Housing for a 7 N m servo motor that drives a robot joint. Datum: mounting face Z 0, shaft toward +Z, angles round the shaft.

- Gear case: bore 36 with an O-ring, entered 4 mm; four M5 on a 113 circle at 110, 140, 220 and 250 degrees.
- Room: a 104 mm hole round the motor. Outside it, metal may stand only within 90 mm of the reducer's axis, which lies 75 mm away at 180 degrees.
- Shaft seal 26 × 7, Z −3 to 4. Front bearing 35 × 10, Z −24 to −14.
- Stator 84 diameter, 130 long, front at Z −27. Its last 7 mm, the rear end winding, is 78 and stands clear of the bore.
- Rear shield at Z −162: spigot 84, 2 long; four M4 on 92, engaging 11.
- Peak torque 18 N m; 1.7 kN radial on the front bearing.
- The stator's heat leaves through this part.
- 80 a year.

Heat and concentricity choose the part: 6061-T6 conducts well, and turning gives true bores. The bearing seat, the stator's bore and its stop are turned from the open end, and the spigot end in a second chucking.

The stator is glued into an 84.06 bore. It touches over 123 mm. At 18 N m the bond sees 18 / (0.042 × π × 0.084 × 0.123) = 13 kPa, so it needs no key. A 1 mm step stops it at Z −27. The outside is 100, which leaves a wall of 8 mm: room for the M4 threads, 12.5 deep, and 2 mm inside the 104 hole.

A full round flange would foul the surrounding metal. I turn one at 127 and mill it back to two ears, 8 mm thick, each with two screws. They lie toward the reducer's axis, where there is room, and 3.5 mm radii join them to the body.

The front wall is 24 mm deep and holds both bearing and seal. The bearing seat is 0.01 under size, to grip the ring when cold. On 35 mm, aluminium outgrows steel by 0.0004 mm a degree, so some 25 degrees of warming free the ring. That does no harm: the radial load does not turn with the shaft, so it does not make the outer ring creep.

CAD program (OpenSCAD, mm):

```openscad
// Large motor housing.

$fn = 96;
eps = 0.01;

slip = 0.04;
ring_press = 0.01;
lead_in = 0.5;

// The mounting face is z = 0 and the shaft points to +z.
housing_d = 100;
stator_d = 84;
stator_length = 130;
front = 24;  // front wall
shield = 16;  // rear bearing shield
bearing_d = 35;  // 6003
bearing_width = 10;
seal_d = 26;
seal_width = 7;
spigot = 36;
mount_thread = 5;
mount_clear = 5.5;
mount_circle = 113;
mount_thick = 8;  // of the ears
screw = 4;  // through brake and shield
screw_pitch = 0.7;
brake = 28;  // length

// the ears lie inside the ring that carries the gear case
ear_angle = 125;
ear_spread = 15;
ear_root = 3.5;
spigot_length = 4;
shield_spigot = 2;
stator_end_gap = 3;

// Along the motor: the stator's front, the housing's end
stator = -front - stator_end_gap;
end = -front - stator_length - 2 * stator_end_gap - shield_spigot;

tie_circle = (housing_d + stator_d) / 2;
tie_length = 5 * ceil((brake + shield + 2 * screw) / 5);
tap_depth = tie_length - brake - shield + 1.5;
pilot_depth = tap_depth + 3 * screw_pitch;  // how deep the drill goes before the tap

// The mounting face: a collar, and an ear for each pair of screws.
module ears() {
    margin = mount_thread + 1;
    collar = housing_d / 2 + 0.25;
    out = mount_circle / 2 * cos(ear_spread) + margin;
    across = mount_circle / 2 * sin(ear_spread) + margin;

    offset(r = -ear_root) offset(delta = ear_root)
        union() {
            circle(collar, $fn = 192);
            for (side = [1, -1])
                rotate(side * ear_angle)
                    offset(r = margin) offset(delta = -margin)
                        translate([0, -across]) square([out, 2 * across]);
        }
}

// The turned outline (radius, z), with a chamfer on the square outside corners.
module motor_housing_outline() {
    r = housing_d / 2;
    room = stator_d / 2 + 0.03;
    seal_r = seal_d / 2;
    seal_floor = spigot_length - seal_width;
    bearing_floor = bearing_width - front;
    neck = seal_r - 2.5;
    ring_r = (bearing_d - ring_press) / 2;
    spigot_r = (spigot - slip) / 2;
    flange_r = mount_circle / 2 + mount_thread + 2;
    c = lead_in;

    polygon([
        // seal seat
        [neck, seal_floor - c], [neck + c, seal_floor],
        [seal_r, seal_floor],
        [seal_r, spigot_length - c], [seal_r + c, spigot_length],
        // spigot and flange
        [spigot_r - c, spigot_length], [spigot_r, spigot_length - c],
        [spigot_r, 0],
        [flange_r, 0], [flange_r, -mount_thick],
        [r, -mount_thick],
        // rear end
        [r, end + c], [r - c, end],
        [room + c, end], [room, end + c],
        // stator room
        [room, stator], [room - 1, stator],
        [room - 1, -front],
        // bearing seat
        [ring_r + c, -front], [ring_r, -front + c],
        [ring_r, bearing_floor],
        [bearing_d / 2 - 2, bearing_floor],
        [bearing_d / 2 - 2, bearing_floor + 1],
        [neck, bearing_floor + 1]
    ]);
}

module ear_screws() {
    for (side = [1, -1], spread = [-ear_spread, ear_spread])
        rotate(side * ear_angle + spread)
            translate([mount_circle / 2, 0, -mount_thick - eps])
                cylinder(d = mount_clear, h = mount_thick + 2 * eps);
}

module tie_screws() {
    for (k = [0 : 3])
        rotate((k + 0.5) * 90)
            translate([tie_circle / 2, 0, end - eps]) {
                cylinder(d = screw, h = tap_depth + eps);
                cylinder(d = screw - screw_pitch, h = pilot_depth + eps);
            }
}

difference() {
    rotate_extrude($fn = 192) motor_housing_outline();

    // the flange is cut back to the collar and the ears
    translate([0, 0, -mount_thick - eps])
        linear_extrude(mount_thick + 2 * eps)
            difference() {
                circle(mount_circle);
                ears();
            }

    ear_screws();
    tie_screws();
}
```
